In a vacuum gripper, a suction hose 12 mm in diameter passes from the ejector's bay into a vacuum chamber. Between them is an aluminium rib 10 mm thick. The hose lies in an open slot in that rib, 20 mm wide and 18 mm deep, with its axis midway across and 9 mm from the open side. A flat gasket of soft foam, 1.5 mm thick and squeezed to 1 mm, later closes the open side.

Design the piece that fills the slot round the hose. The chamber is held about 0.3 bar below the bay, and any leak costs holding force. The hose does not move in use, but the gripper starts and stops all day. The air may carry a little compressor oil. Two per gripper, 400 a year.

A soft block that is slightly too large seals the slot and most of the way round the hose at once. NBR stands up to the oil in compressed air. The block is 10 mm thick, like the rib, and has a plain outline, so it is cut by water jet from 10 mm sheet. A laser would char the faces that seal. A mould would not pay for 400 a year.

It measures 21.2 × 19.2 mm for a slot of 20 × 18 mm. The hose hardly gives, so the rubber beside it takes up all of the extra 1.2 mm each way: 9.2 mm of rubber goes into 8 mm across the slot, and 4.2 mm into 3 mm between the hose and the slot's floor. That is a squeeze of 13% and 29%, which presses the rubber onto the hose without needing a tool to push it in.

The 12 mm hole is centred 9 mm from the edge at the slot's mouth. All the extra height is on the far side, against the slot's floor. The block is pushed home until it is level with the rib, and glued there. The foam gasket over the open side is too soft to press it in. Nor can it squeeze the 3 mm of rubber between the hose and the mouth, so air could creep along the hose there. A bead of polyurethane sealant round the hose, laid before the gasket goes on, must close that side.

The part in build123d (millimetres):

```python
"""Hose seal. Larger than its slot, which squeezes it onto the hose. The origin lies on the hose's axis, and the slot's mouth is toward -Y."""

from build123d import *

RIB = 10
SUCTION_D, HOSE_SLOT, HOSE_SQUEEZE = 12, (20, 18), 1.2  # the slot's width and depth


def outline(points, plane=Plane.XY):
    """A sketch through (u, v) or (u, v, corner radius)."""
    flat = [p[:2] for p in points]
    if sum(a[0] * b[1] - b[0] * a[1] for a, b in zip(flat, flat[1:] + flat[:1])) < 0:
        flat.reverse()
    with BuildSketch(plane) as sketch:
        Polygon(*flat, align=None)
        for u, v, radius in (p for p in points if len(p) == 3 and p[2]):
            fillet(sketch.vertices().sort_by_distance((u, v, 0))[0], radius)
    return sketch.sketch


def rectangle(u0, u1, v0, v1, radius=0):
    return [(u0, v0, radius), (u1, v0, radius), (u1, v1, radius), (u0, v1, radius)]


def slab(points, z0, z1, plane=Plane.XY, mode=Mode.ADD):
    extrude(outline(points, plane.offset(z0)), amount=z1 - z0, dir=plane.z_dir, mode=mode)


def rods(d, z0, z1, at=((0, 0),), place=Location(), mode=Mode.ADD):
    with Locations(*[place * Pos(x, y, (z0 + z1) / 2) for x, y in at]):
        Cylinder(d / 2, abs(z1 - z0), mode=mode)


def holes(d, z0, z1, at=((0, 0),), place=Location()):
    rods(d, z0, z1, at, place, Mode.SUBTRACT)


def plain_plate(points, t, *drilled):
    """A flat piece; drilled: (diameter, places)."""
    with BuildPart() as part:
        slab(points, 0, t)
        for d, at in drilled:
            holes(d, 0, t, at)
    return part.part


w, deep = HOSE_SLOT

result = plain_plate(rectangle(-(w + HOSE_SQUEEZE) / 2, (w + HOSE_SQUEEZE) / 2, -deep / 2, deep / 2 + HOSE_SQUEEZE), RIB, (SUCTION_D, [(0, 0)]))
```
